Design the shaft that joins motor, gear input and brake in an exoskeleton's joint drive; 400 are needed a year. Positions run along the axis from the gear's back face. The gear's input hub sits from −11 to −1 mm, with a 14 mm bore and a driving flat 6 mm from the axis; it is bonded on, and passes the gear's thrust to the shaft. A 17 × 26 × 5 bearing lies from 1.2 to 6.2 mm and must hold the shaft against about 230 N in both directions. The motor's rotor has a 40 mm bore from 10 to 24 mm and gives 4.5 Nm peak. A floating 15 × 24 × 5 bearing starts at 24.2 mm. The brake hub, 2 Nm, and an encoder hub follow from 32 mm, with 12 mm bores and flats 5 mm from the axis. A 5 mm measuring rod passes through the middle.

Everything on this shaft shares one axis, so it is turned from 42CrMo4 with a 6 mm bore for the rod. Only the two driving flats are milled, both on the same side.

The thrust reverses, so the front bearing's inner ring needs a stop on each side: a 19.5 mm shoulder behind it, and a snap ring in front. The ring is 1.2 mm thick and fits in the 2.2 mm between gear hub and bearing. The gear hub has a shoulder on one side only, so the bond must hold it the other way: 230 N on the round part of its seat, about 350 mm², is 0.7 MPa.

A collar 44 mm across and 1 mm thick sets the rotor's position. The rotor is bonded on a 12 mm long seat: 4.5 Nm on a 20 mm radius is 225 N, or 0.15 MPa in the glue. The gear seat, with its flat and bore, sees about 11 MPa in torsion.

Diameters step down from the rotor to each end, so every part goes on from its own side. The shaft ends at 41 mm.

CAD program (FreeCAD, mm):

```python
"""Rotor shaft."""

import FreeCAD as App
import Part
from FreeCAD import Vector

PILOT_PLAY = 0.04
LEAD_IN = 0.5
SHAFT_GRIP = 0.01
ROTOR_Z = (10, 24)
ROTOR_BORE = 40
FRONT_BEARING, FRONT_BEARING_Z = (17, 26, 5), 1.2    # 6803; each ring lies between a shoulder and a snap ring, as the gear's thrust reverses
SNAP_RING, SNAP_GROOVE = (1.75, 1.2), (0.5, 1.3)     # SB 26 and SW 17: wall and thickness; depth and width of their grooves
ROTOR_COLLAR = 1
SHAFT_GROOVE = FRONT_BEARING[0] - 2 * SNAP_GROOVE[0]
SHAFT_RING_Z = FRONT_BEARING_Z - SNAP_RING[1]
REAR_BEARING, REAR_BEARING_Z = (15, 24, 5), 24.2     # 6802; its outer ring floats on a wave washer
WAVE_SEAT = 14
BRAKE_SEAT = 12
SHAFT_BORE = 6
SHAFT_FLAT = 1
BRAKE_HUB_Z = (32, 36)
SHAFT_END = 41


def box(x0, x1, y0, y1, z0, z1):
    return Part.makeBox(x1 - x0, y1 - y0, z1 - z0, Vector(x0, y0, z0))


def revolve_z(corners):
    """Revolves corners in the XZ plane."""
    face = Part.Face(Part.makePolygon(corners + corners[:1]))
    return face.revolve(Vector(0, 0, 0), Vector(0, 0, 1), 360)


def bevelled(profile):
    """A turned profile (diameter, z) or (diameter, z, chamfer) as corners in the XZ plane."""
    points, corners = [Vector(p[0] / 2, 0, p[1]) for p in profile], []
    for k, (point, row) in enumerate(zip(points, profile)):
        near = (points[k - 1], points[(k + 1) % len(points)])
        corners += [point + (n - point).normalize() * row[2] for n in near] if len(row) > 2 else [point]
    return corners


def shaft_groove():
    """Of the snap ring under the front bearing's inner ring: seat, floor, from, to."""
    return FRONT_BEARING[0] + SHAFT_GRIP, SHAFT_GROOVE, SHAFT_RING_Z, SHAFT_RING_Z + SNAP_GROOVE[1]


def grooved(seat, floor, low, high):
    return [(seat, low), (floor, low), (floor, high), (seat, high)]


front, rear = FRONT_BEARING_Z + FRONT_BEARING[2], REAR_BEARING_Z
front_d, rear_d = FRONT_BEARING[0] + SHAFT_GRIP, REAR_BEARING[0] + SHAFT_GRIP
shaft = revolve_z(bevelled([(SHAFT_BORE, -11), (WAVE_SEAT, -11, LEAD_IN), (WAVE_SEAT, -1), (front_d, -1, 0.3), *grooved(*shaft_groove()), (front_d, front),
                            (19.5, front), (19.5, ROTOR_Z[0] - ROTOR_COLLAR), (ROTOR_BORE + 4, ROTOR_Z[0] - ROTOR_COLLAR), (ROTOR_BORE + 4, ROTOR_Z[0]),
                            (ROTOR_BORE - PILOT_PLAY, ROTOR_Z[0]), (ROTOR_BORE - PILOT_PLAY, ROTOR_Z[1] - 2, LEAD_IN), (17.5, ROTOR_Z[1] - 2), (17.5, rear),
                            (rear_d, rear), (rear_d, BRAKE_HUB_Z[0], LEAD_IN), (BRAKE_SEAT, BRAKE_HUB_Z[0]),
                            (BRAKE_SEAT, SHAFT_END, LEAD_IN), (SHAFT_BORE, SHAFT_END)]))
shaft = shaft.cut(box(-8, 8, WAVE_SEAT / 2 - SHAFT_FLAT, 9, -11, -1))
shaft = shaft.cut(box(-8, 8, BRAKE_SEAT / 2 - SHAFT_FLAT, 9, BRAKE_HUB_Z[0], SHAFT_END))

result = shaft
Part.show(result)
```
